The wrist of our robot arm has an open bay on each side, one for a belt and one for motor leads. Both need closing against lint and oil mist, to IP54.

Each bay is a slot with round ends of 41.5 mm radius, whose centres lie 146 mm apart. The flat land round it reaches out to a 52 mm radius about centres 144 mm apart. The front centre is the bay's too; the bay's rear one lies 2 mm further back than the land's. A rubber gasket, 1.5 mm thick, lies on the land and should be squeezed to about 1.2 mm. Everything inside stays below the land.

M3 threads can be placed anywhere on the land. Fitters open the bays to tension the belt or change a motor, and shouldn't have to sort left from right. The wrist gets knocked against tables. With two bays on each arm, that makes 2,000 a year.

Nothing inside reaches the land, so the cover can be flat and needs no forming. It is cut by laser from 5052 aluminium, tumbled and powder-coated black.

The outline follows the land: round ends of 50 mm radius, 144 mm apart, so 244 × 100 mm overall. It stays 2 mm inside the land's edge, and a knock from above or below meets the casting first. It overlaps the bay by 6.5 to 8.5 mm for the gasket.

Six M3 screws stand on the land, two at each end and two in the middle, 87 mm apart along the sides and 114 mm round the ends. Between them the sheet itself must press the rubber down, which is why it is 3 mm thick. A thinner one would bow more between the screws. Even so, the gasket must be soft closed-cell sponge rubber. That takes under 0.1 MPa at this squeeze, less than 1 N per millimetre of land, and bows the sheet by a few hundredths of a millimetre. Solid rubber of 50 Shore A, held by friction on so wide a land, takes about 4 MPa, or 34 N per millimetre. That would bow the sheet by over 0.5 mm, more than the 0.3 mm of squeeze, and leave hardly any pressure halfway between the screws.

The hole pattern is symmetrical from top to bottom, so one part fits both sides of the wrist.

The model, in CadQuery:

```python
"""Side cover."""

import cadquery as cq

SHEET = 3.04
CLEAR = {3: 3.4, 4: 4.5, 5: 5.5, 6: 6.6, 8: 9, 10: 11, 12: 13.5, 14: 15.5}

J5_CENTRES = 144
SIDE_COVER_R = 50
SIDE_COVER_SPOTS = tuple((x, z) for x in (-J5_CENTRES - 15, -J5_CENTRES / 2, 15) for z in ((-43.5, 43.5) if x != -J5_CENTRES / 2 else (-46, 46)))

result = (
    cq.Workplane("XY")
    .pushPoints([(-J5_CENTRES / 2, 0)])
    .slot2D(J5_CENTRES + 2 * SIDE_COVER_R, 2 * SIDE_COVER_R)
    .pushPoints(SIDE_COVER_SPOTS)
    .circle(CLEAR[3] / 2)
    .extrude(SHEET)
)
```
